This cover closes the left side of a tracked chassis's oil-filled gearbox and carries the fixed spigot on which the belt pulley turns, as well as the clutch lever's pivot. Positions are x/y in mm from the sprocket axle, heights from the joint face: input shaft 346.1/253.8, countershaft 322.5/176.3 and output shaft 245/200, the last two with 52 mm bearings flush with the joint; the reverse gear's pin at 291.7/132, its 20 mm end also flush with the joint and to be covered too; M8 tapped holes at 386.7/242.9, 373.1/286, 276.4/259.9, 354.4/153.9, 286.8/104.4, 221.6/170.1 and 238.4/237.4; 6 mm dowels at 361.3/207.2 and 285.4/214.7; spigot flange 56 × 4, entering from the joint side, and seat 48.04 up to height 22; lever pivot, a 6 mm pin at 310.7/291.8, height 36, its axis 43 degrees from x, through a lever nose 12 wide and 16 thick. The spigot brings 2 kN of belt pull at height 118 and 3.8 kN outward, the lever 2.7 kN inward; a sliding sleeve, 54 across, comes down to height 27 over the spigot, and 200 covers are needed a year.

The cover has to hold a pressed spigot square and take a lever's thrust on a lug, so I choose ductile iron. Sand casting forms plate, boss and lug in one piece at 200 a year.

The plate is 9 mm thick and follows the shafts, with a lobe at each bolt. A boss rises to 22 mm round the 48 mm bore, which gives the spigot 0.04 mm of interference and stays 5 mm below the sleeve. The recess for the spigot's flange is on the joint side, so the outward 3.8 kN pulls the flange against iron and not out of the press fit.

The lug is slotted 12.4 mm wide for the lever. Each cheek is about 8 mm thick at the pin, so 2.7 kN presses it with 28 MPa. A rib ties lug to boss. The pin's holes are reamed to 5.98 to grip it.

Dowel holes of 6.03 mm centre the spigot on the input shaft, which the bolts' 9 mm holes cannot do. Reliefs 1.5 mm deep clear the inner rings of the other two bearings.

The model, in FreeCAD:

```python
"""Clutch cover."""

import math
import FreeCAD as App
import Part
from FreeCAD import Vector


def polar(radius, angle, centre=(0, 0)):
    return centre[0] + radius * math.cos(math.radians(angle)), centre[1] + radius * math.sin(math.radians(angle))


def heading(a, b):
    return math.degrees(math.atan2(b[1] - a[1], b[0] - a[0]))


def apex(a, to_a, b, to_b):
    """The point at these distances from a and b, left of the way from a to b."""
    span = math.dist(a, b)
    return polar(to_a, heading(a, b) + math.degrees(math.acos((to_a**2 + span**2 - to_b**2) / (2 * to_a * span))), a)


def tangents(circles):
    """For circles (x, y, r) in anticlockwise order: the direction in which each outer tangent faces."""
    return [heading(a, b) - math.degrees(math.acos((a[2] - b[2]) / math.dist(a[:2], b[:2]))) for a, b in zip(circles, [*circles[1:], circles[0]])]


def band(circles, grow=0, z=0):
    """The band that lies round circles (x, y, r), taken anticlockwise."""
    faces, edges = tangents(circles), []
    for k, (a, b) in enumerate(zip(circles, [*circles[1:], circles[0]])):
        turn = (faces[k] - faces[k - 1]) % 360
        edges.append(Part.Arc(*[Vector(*polar(a[2] + grow, faces[k - 1] + turn * t, a), z) for t in (0, 0.5, 1)]).toShape())
        edges.append(Part.LineSegment(Vector(*polar(a[2] + grow, faces[k], a), z), Vector(*polar(b[2] + grow, faces[k], b), z)).toShape())
    return Part.Wire(edges)


def panel(x0, x1, y0, y1, r):
    """The corner circles of a rectangle with round corners."""
    return [(x0 + r, y0 + r, r), (x1 - r, y0 + r, r), (x1 - r, y1 - r, r), (x0 + r, y1 - r, r)]


def drafted(circles, z, height, taper):
    """A solid on the band round circles at z, narrowing towards z + height."""
    inset = abs(height) * math.tan(math.radians(taper))
    return Part.makeLoft([band(circles, z=z), band(circles, -inset, z + height)], True, True)


def drafted_disc(centre, r, z, height, taper):
    """A round solid on z, narrowing towards z + height."""
    inset = abs(height) * math.tan(math.radians(taper))
    return Part.makeCone(r, r - inset, abs(height), Vector(*centre, z), Vector(0, 0, math.copysign(1, height)))


MODULE = 3


def centres(a, b):
    """The distance between the shafts of gears with a and b teeth."""
    return MODULE * (a + b) / 2


STOCK = 2.5  # left on cast faces that are machined
DRAFT = 1.5
CLEAR = {6: 6.6, 8: 9, 10: 11, 12: 13.5, 20: 22}  # clearance holes for screws
SPOT_FACE, SPOT_DEPTH = {6: 13, 8: 16, 10: 22}, 0.5  # the seat of a bolt's head on a casting
PIVOT_SEAT, PIVOT_BORE = 5.98, 6.03  # reamed holes that grip a 6 mm dowel pin, and that slip over it
STEER = (125, 200)
OUTPUT = polar(centres(30, 50), 0, STEER)
COUNTER = polar(centres(27, 27), -17, OUTPUT)
INPUT = polar(centres(27, 27), 73, COUNTER)
REVERSE = apex(COUNTER, centres(17, 19), OUTPUT, centres(19, 36))
CHANGE_FACE = 96
COVER = 9
COVER_PARTING = 7
SIDE_PAD = [(*OUTPUT, 36), (*REVERSE, 26), (*COUNTER, 37), (*INPUT, 37)]
SIDE_BOLTS = [polar(42, -15, INPUT), polar(42, 50, INPUT), polar(70, 175, INPUT), polar(39, -35, COUNTER), polar(28, -100, REVERSE),
              polar(38, -128, OUTPUT), polar(38, 100, OUTPUT)]
SIDE_DOWELS = [polar(49, -72, INPUT), polar(43, 20, OUTPUT)]  # centre the clutch cover on the input shaft
LOBE = 10
CLUTCH_PIN_Z = 132
SPIGOT_BOSS = 118
CLUTCH_ANGLE = -47
CLUTCH_PIVOT = 52
CLUTCH_NOSE = 12
CLUTCH_LUG = (22, 30)


def bolt_holes(points, d, skin=COVER):
    """The rooms of clearance holes from z = 0 up, each with a spot face in the cast skin at that height."""
    seat = skin - SPOT_DEPTH
    holes = []
    for p in points:
        shank = Part.makeCylinder(CLEAR[d] / 2, seat + 1, Vector(*p, -1))
        head = Part.makeCylinder(SPOT_FACE[d] / 2, skin + STOCK - seat, Vector(*p, seat))
        holes.append(shank.fuse(head))
    return holes


def side_cover_plate():
    """The parts of a cast plate, drafted both ways from its parting; its outer edge is bevelled."""
    parts = []
    for height, taper in ((-COVER_PARTING, DRAFT), (COVER - COVER_PARTING, 25)):
        parts.append(drafted(SIDE_PAD, COVER_PARTING, height, taper))
        parts += [drafted_disc(p, LOBE, COVER_PARTING, height, taper) for p in SIDE_BOLTS]
    return parts


RING_RELIEF = (42, 1.5)  # clears the bearings' inner rings
CLUTCH_FRAME = App.Placement(Vector(*INPUT, 0), App.Rotation(Vector(0, 0, 1), CLUTCH_ANGLE))  # x along the lever, from the shaft towards its tail
LUG_TOP, LUG_SLOT = CLUTCH_PIN_Z - CHANGE_FACE + 7, 17


def clutch_cover_casting():
    parts = side_cover_plate()
    parts.append(drafted_disc(INPUT, 30.5, COVER, SPIGOT_BOSS - CHANGE_FACE - COVER, 3))
    lug = panel(-CLUTCH_PIVOT - CLUTCH_LUG[0] / 2, -CLUTCH_PIVOT + CLUTCH_LUG[0] / 2, -CLUTCH_LUG[1] / 2, CLUTCH_LUG[1] / 2, 5)
    for outline, top in ((lug, LUG_TOP), (panel(-CLUTCH_PIVOT, -26, -12, 12, 3), SPIGOT_BOSS - CHANGE_FACE - 4)):
        for height in (top - COVER_PARTING, -COVER_PARTING):
            parts.append(drafted(outline, COVER_PARTING, height, DRAFT).transformed(CLUTCH_FRAME.toMatrix()))
    return parts[0].multiFuse(parts[1:]).removeSplitter()


cover = clutch_cover_casting()

cuts = [Part.makeCylinder(RING_RELIEF[0] / 2, RING_RELIEF[1], Vector(*p, 0)) for p in (COUNTER, OUTPUT)]
cuts.append(Part.makeCylinder(24, LUG_TOP + 2, Vector(*INPUT, -1)))
cuts.append(Part.makeCylinder(28.25, 4, Vector(*INPUT, 0)))
cuts += bolt_holes(SIDE_BOLTS, 8)
cuts += [Part.makeCylinder(PIVOT_BORE / 2, LUG_TOP + 2, Vector(*p, -1)) for p in SIDE_DOWELS]

slot_length, slot_width = CLUTCH_LUG[0] + 4, CLUTCH_NOSE + 0.4
slot = Part.makeBox(slot_length, slot_width, LUG_SLOT, Vector(-CLUTCH_PIVOT - slot_length / 2, -slot_width / 2, LUG_TOP - LUG_SLOT))
pin_length = CLUTCH_LUG[1] + 2
pin = Part.makeCylinder(PIVOT_SEAT / 2, pin_length, Vector(-CLUTCH_PIVOT, -pin_length / 2, CLUTCH_PIN_Z - CHANGE_FACE), Vector(0, 1, 0))
cuts += [shape.transformed(CLUTCH_FRAME.toMatrix()) for shape in (slot, pin)]

for shape in cuts:
    cover = cover.cut(shape)

result = cover.removeSplitter()
Part.show(result)
```
